The electromagnet of a motor's holding brake needs its iron. When energised it pulls an armature off the brake against 40.5 N of springs, across 0.12 mm when new and 0.22 mm when worn. Datum: the pole face on the axis, forward positive, mm.

- Around it: a 35 mm bore, which centres it.
- Through it: a 9 mm shaft.
- Ahead: a 22 mm bearing with its back face at 8.3. The body must clamp the outer ring and clear the inner one, 11.8 across. A shield at 8.5 takes three M2 screws on radius 15 at 90, 210 and 330°.
- Coil: 16.2 inside, 25.8 outside, 6.3 long, potted in; two leads leave at 0°.
- Springs: three, 3 outside, 7.12 long with the brake on, on radius 15.25 at 60, 180 and 300°.
- Behind: three M2 screws on radius 14.7 at 30, 150 and 270°, which hold the fixed friction plate.

15,000 a year.

A ring with a deep coil pocket, all features along one axis, is a natural pressing. Soft magnetic iron powder is pressed and sintered; then seat and faces are ground, and the small holes drilled from the pole face.

The pocket runs from 16 to 26 mm and is 6.5 deep, which leaves a 1.8 mm floor. The inner pole face has 130 mm² and the outer about 370 mm² after its holes. For 40.5 N they need 0.10 mWb. The tightest section is the floor at 16 mm diameter, π × 16 × 1.8 = 90 mm², so it carries 1.1 T and leaves some reserve before saturation.

The spring pockets are 7 deep: the 7.12 mm spring less the 0.12 gap. A 14 mm relief in the front face keeps clear of the bearing's inner ring, so only the outer one is clamped. The outside is 34.94 mm, an easy slide into the bore.

CAD program (FreeCAD, mm):

```python
"""Brake body. The magnet's iron, sintered, and centred by the bore around it. Z = 0 is its pole face; its front face clamps the bearing's outer ring."""

import math
import FreeCAD as App
import Part
from FreeCAD import Vector

LEAD_IN = 0.3                                   # chamfer on the front edge of the outside
M2 = 2
M2_CLEAR = 2.2
BRAKE_D, BRAKE_BORE_D, BRAKE_L, BRAKE_RELIEF_D, BRAKE_RELIEF = 34.94, 9.5, 8.3, 14, 0.4
POCKET_FROM_D = 16
POCKET_D = 26
POCKET_DEPTH = 6.5
LEAD_SLOT_W = 3
SPACER_R, SPACER_ANGLES, BRAKE_BOLT_R, BRAKE_SCREW_ANGLES = 14.7, (30, 150, 270), 15, (90, 210, 330)
SPRING_R, SPRING_ANGLES, SPRING_POCKET_D, SPRING_POCKET = 15.25, (60, 180, 300), 3.2, 7


def polar(radius, angles):
    return [Vector(radius * math.cos(math.radians(a)), radius * math.sin(math.radians(a)), 0) for a in angles]


def half_section(points):
    """The face that is revolved, through (diameter, z)."""
    corners = [Vector(d / 2, 0, z) for d, z in points]
    return Part.Face(Part.makePolygon(corners + corners[:1]))


BRAKE_OUTSIDE = [(BRAKE_D - 2 * LEAD_IN, BRAKE_L), (BRAKE_D, BRAKE_L - LEAD_IN), (BRAKE_D, 0)]
BRAKE_INSIDE = [(BRAKE_RELIEF_D, BRAKE_L), (BRAKE_RELIEF_D - BRAKE_RELIEF, BRAKE_L - BRAKE_RELIEF), (BRAKE_BORE_D, BRAKE_L - BRAKE_RELIEF), (BRAKE_BORE_D, 0)]


def coil_pocket():
    """With the slot for the coil's leads."""
    pocket = Part.makeCylinder(POCKET_D / 2, POCKET_DEPTH)
    slot = Part.makeBox(BRAKE_D, LEAD_SLOT_W, POCKET_DEPTH, Vector(0, -LEAD_SLOT_W / 2, 0))
    core = Part.makeCylinder(POCKET_FROM_D / 2, POCKET_DEPTH)
    return pocket.fuse(slot).removeSplitter().cut(core)


body = half_section(BRAKE_OUTSIDE + BRAKE_INSIDE[::-1]).revolve(Vector(0, 0, 0), Vector(0, 0, 1), 360)
body = body.cut(coil_pocket())
for p in polar(SPRING_R, SPRING_ANGLES):
    body = body.cut(Part.makeCylinder(SPRING_POCKET_D / 2, SPRING_POCKET, p))
for p in polar(BRAKE_BOLT_R, BRAKE_SCREW_ANGLES):
    body = body.cut(Part.makeCylinder(M2_CLEAR / 2, BRAKE_L, p))
for p in polar(SPACER_R, SPACER_ANGLES):
    body = body.cut(Part.makeCylinder(M2 / 2, BRAKE_L, p))

result = body
Part.show(result)
```
